A sewing hook, 34 mm in diameter, swings in a round track that is open at the front. Inside its rim the hook's body stands 4 mm further out to the front, 15.5 mm in radius at the rim and tapering from there, and must swing freely within the cover. Please design the cover that keeps it in. It must give way if thread jams in the track, and must let the bobbin case, 22.5 mm in diameter, come out through the middle. Datum: the hook's axis; angles run from the right-hand horizontal through the top, seen from behind the track. The track's body is a ring of 22 mm outer radius, with M3 threads at 22.5 mm radius, 205 and 335 degrees. Shoulder screws stand in them, 3.97 mm in diameter and 6.1 mm long, each with a coil spring, 6.2 mm outside, under its head. A finger on the bobbin case, 3.2 mm wide and reaching 17.3 mm out, must be held at 125 degrees so that the case cannot turn. Needle and thread loop pass at the top, 4 mm either side of centre; the bed is 17.5 mm above the axis. 20,000 a year.

A flat ring does all of this, so it is stamped from 1.5 mm DC01 in one stroke and nickel plated, because thread touches it.

The inner radius is 15.8 mm. It overlaps the hook's 17 mm rim by 1.2 mm, enough to hold it, clears the hook's 15.5 mm body by 0.3 mm, and leaves ample room for the bobbin case. The outer edge follows the 22 mm ring. The top is cut level at 17.5 mm for the bed and has a 10 mm gap for needle and loop.

Two ears carry 4.2 mm holes, 0.2 mm over the shoulders, so the cover slides along the screws without sticking. The shoulders leave 4.6 mm for each spring above the cover. When thread jams, the cover lifts against the springs and the track opens.

A notch 4 mm wide at 125 degrees, cut out to 18 mm radius, takes the finger with 0.4 mm on either side. The case is kept from turning, yet the thread can still slip round it.

CAD program (FreeCAD, mm):

```python
"""Race cover."""

import FreeCAD as App
import Part
from FreeCAD import Vector
from math import cos, radians, sin

PLATE_T = 1.5
SHUTTLE = (0, 29)
RACE_TOP = 46.5


def polar(r, angle):
    return Vector(r * cos(radians(angle)), r * sin(radians(angle)), 0)


RACE_EARS = [polar(22.5, a) for a in (205, 335)]
RACE_FLAT = RACE_TOP - SHUTTLE[1]
RACE_GAP, LIP_R, CASE_TURN = 5, 15.8, 125

# A ring with two ears, open at the top for the needle and its loop.
race_ring = Part.makeCylinder(22, PLATE_T).cut(Part.makeCylinder(LIP_R, PLATE_T))
race_ring = race_ring.multiFuse([Part.makeCylinder(5, PLATE_T, p) for p in RACE_EARS])
race_ring = race_ring.cut(
    Part.makeBox(2 * RACE_GAP, 30, PLATE_T, Vector(-RACE_GAP, 0, 0))
)
race_ring = race_ring.cut(
    Part.makeBox(60, 30 - RACE_FLAT, PLATE_T, Vector(-30, RACE_FLAT, 0))
)

# notch for the finger of the bobbin case
notch = Part.makeBox(8, 4, PLATE_T, Vector(10, -2, 0))
upright = [e for e in notch.Edges if e.BoundBox.ZLength > PLATE_T / 2]
notch = notch.makeFillet(1, upright)
notch = notch.rotated(Vector(0, 0, 0), Vector(0, 0, 1), CASE_TURN)

cover = race_ring.cut(notch)
for p in RACE_EARS:
    cover = cover.cut(Part.makeCylinder(2.1, PLATE_T, p))

result = cover.removeSplitter()
Part.show(result)
```
